A robot carries its welding wire on an upright that stands on a steel foot plate, and 800 of these uprights are needed a year. From the top of the foot plate, the spool's axis is horizontal and 178 mm up; its enclosure reaches 165 mm from that axis and has an M12 thread in the middle of its flat back. A roof plate rests on top, 376 mm up. Full, the spool and enclosure weigh 17 kg, centred about 70 mm in front of the upright. The robot swings them round with up to 5 m/s² outward. The enclosure is screwed on from behind. Foot and roof are welded on.

Square tube gives the enclosure a flat back to sit on, and welds square to foot and roof. I take 50 by 50 by 3 mm in S235, sawn to 376 mm.

Strength isn't the question. The overhanging weight makes 17 × 9.81 × 0.095 = 16 N m and the swing another 17 × 5 × 0.178 = 15 N m. On a section modulus of 7,800 mm³ that is about 4 MPa at the foot. The width is there for a steady seat.

A screw through both walls would squeeze the tube, so the M12 screw clamps only the front wall. It goes through a 13.5 mm hole there, and its 18 mm head passes in through a 20 mm hole in the back wall. Both holes are drilled in a jig, 178 mm up.

The part in CadQuery (millimetres):

```python
"""Spool post. Z is up, and the top of the foot plate is at z = 296; the enclosure sits on the +y face."""

import cadquery as cq

CLEARANCE = {3: 3.4, 4: 4.5, 5: 5.5, 6: 6.6, 8: 9, 10: 11, 12: 13.5, 16: 18}
SPOOL_Z = 474
POST = 50
POST_Z = 296
POST_TOP = 672

POST_ACCESS = 20  # lets the head of the spool's screw through the near wall


def make_spool_post():
    foot = cq.Workplane("XY", origin=(0, 0, POST_Z))
    post = foot.rect(POST, POST).extrude(POST_TOP - POST_Z).edges("|Z").fillet(6)
    inside = foot.rect(POST - 2 * 3, POST - 2 * 3).extrude(POST_TOP - POST_Z).edges("|Z").fillet(3)

    spool = cq.Workplane("XZ", origin=(0, 0, SPOOL_Z))
    screw = spool.circle(CLEARANCE[12] / 2).extrude(POST / 2, both=True)
    access = spool.circle(POST_ACCESS / 2).extrude(POST / 2)
    return post.cut(inside).cut(screw).cut(access)


result = make_spool_post()
```
